A linear actuator has its motor beside its lead screw. Two of these gears link them, one on each shaft; both are to be the same part.

- Parallel 10 mm shafts, 44 mm apart; ratio 1:1. Both are cross-drilled for a 3 mm pin.
- Torque 2.6 N m, and 3.9 N m at the peak, at 300 rpm.
- On the screw, the gear also fills the 11 mm between a thrust bearing's washer below and a ball bearing's inner ring above. Only that ring, 15 mm across, may be touched. The cross hole lies 7.8 mm above the thrust washer.
- Axial load through the gear: 2 kN push, 3 kN at a stall, and 600 N pull.
- Each gear turns in a 48 mm bore. Greased and closed in.
- 2,000 a year.

Equal gears 44 mm apart have a 44 mm pitch circle. Module 1 gives 44 teeth and a 46 mm outside diameter, which leaves 1 mm all round in the bore. The tooth force is 2.6 / 0.022 = 118 N. On a 5 mm face that is about 60 MPa at the root, and 90 at the peak. C45 carries this without hardening, so I turn the blank, hob the teeth and blacken it. The teeth are thinned slightly for backlash.

The teeth need only 5 mm, but the shaft stack needs 11. A 17 mm hub fills the rest, and the pin goes through it at 7.8 mm, clear of the teeth. The hub stops 0.4 mm short; only a 15 mm boss reaches the full 11 mm, so it meets the bearing's inner ring and not the outer one. Outside the bore's chamfer the boss has 82 mm² of face, so a 3 kN stall gives 37 MPa.

The bore is reamed to 10 mm. Six 7 mm holes lighten the web.

The model, in CadQuery:

```python
"""Spur gear. One is pinned to the motor and one to the screw, whose pull it passes to the ball bearing and whose push to the thrust bearing"""

import math
import cadquery as cq


def polar(r, angle):
    return (r * math.cos(math.radians(angle)), r * math.sin(math.radians(angle)))


LEAD_IN = 0.5  # chamfer of bores, spigots and shaft ends
MODULE = 1
TEETH = 44
BACKLASH = 0.08
GEAR_W = 5
GEAR_L = 11
GEAR_BORE = 10
GEAR_HUB = 17
GEAR_PIN = 3
GEAR_PIN_AT = 7.8
GEAR_HOLES = (7, 14)  # diameter and radius of the holes in the web


def seat_bore(d, t):
    """A reamed hole through a plate t thick, with a lead-in at both ends."""
    r = d / 2
    return (
        cq.Workplane("XZ")
        .polyline([(0, 0), (r + LEAD_IN, 0), (r, LEAD_IN), (r, t - LEAD_IN), (r + LEAD_IN, t), (0, t)])
        .close()
        .revolve(360, (0, 0), (0, 1))
    )


def involute_teeth(module, teeth, backlash):
    pitch, pressure = module * teeth / 2, math.radians(20)
    base, tip, root = pitch * math.cos(pressure), pitch + module, pitch - 1.25 * module

    def involute(r):
        a = math.acos(min(base / r, 1))
        return math.tan(a) - a

    def half(r):
        return math.degrees((math.pi * module / 2 - backlash) / (2 * pitch) + involute(pitch) - involute(r))

    outline = cq.Workplane("XY").moveTo(*polar(root, -half(root)))
    for k in range(teeth):
        at = 360 * k / teeth
        rise, fall = ([polar(r, at + way * half(r)) for r in (root, pitch, tip)] for way in (-1, 1))
        outline = (
            outline.threePointArc(rise[1], rise[2])
            .threePointArc(polar(tip, at), fall[2])
            .threePointArc(fall[1], fall[0])
            .lineTo(*polar(root, at + 360 / teeth - half(root)))
        )
    return outline.close()


web_holes = (
    cq.Workplane("XY")
    .polarArray(GEAR_HOLES[1], 0, 360, 6)
    .circle(GEAR_HOLES[0] / 2)
    .extrude(GEAR_W)
)
pin_hole = (
    cq.Workplane("XZ", origin=(0, 0, GEAR_PIN_AT))
    .circle(GEAR_PIN / 2)
    .extrude((GEAR_HUB + 1) / 2, both=True)
)

gear = (
    involute_teeth(MODULE, TEETH, BACKLASH)
    .extrude(GEAR_W)
    .union(cq.Workplane("XY").circle(GEAR_HUB / 2).extrude(GEAR_L - 0.4))
    .union(cq.Workplane("XY").circle(7.5).extrude(GEAR_L))
    .cut(seat_bore(GEAR_BORE, GEAR_L))
    .cut(web_holes)
    .cut(pin_hole)
)

result = gear
```
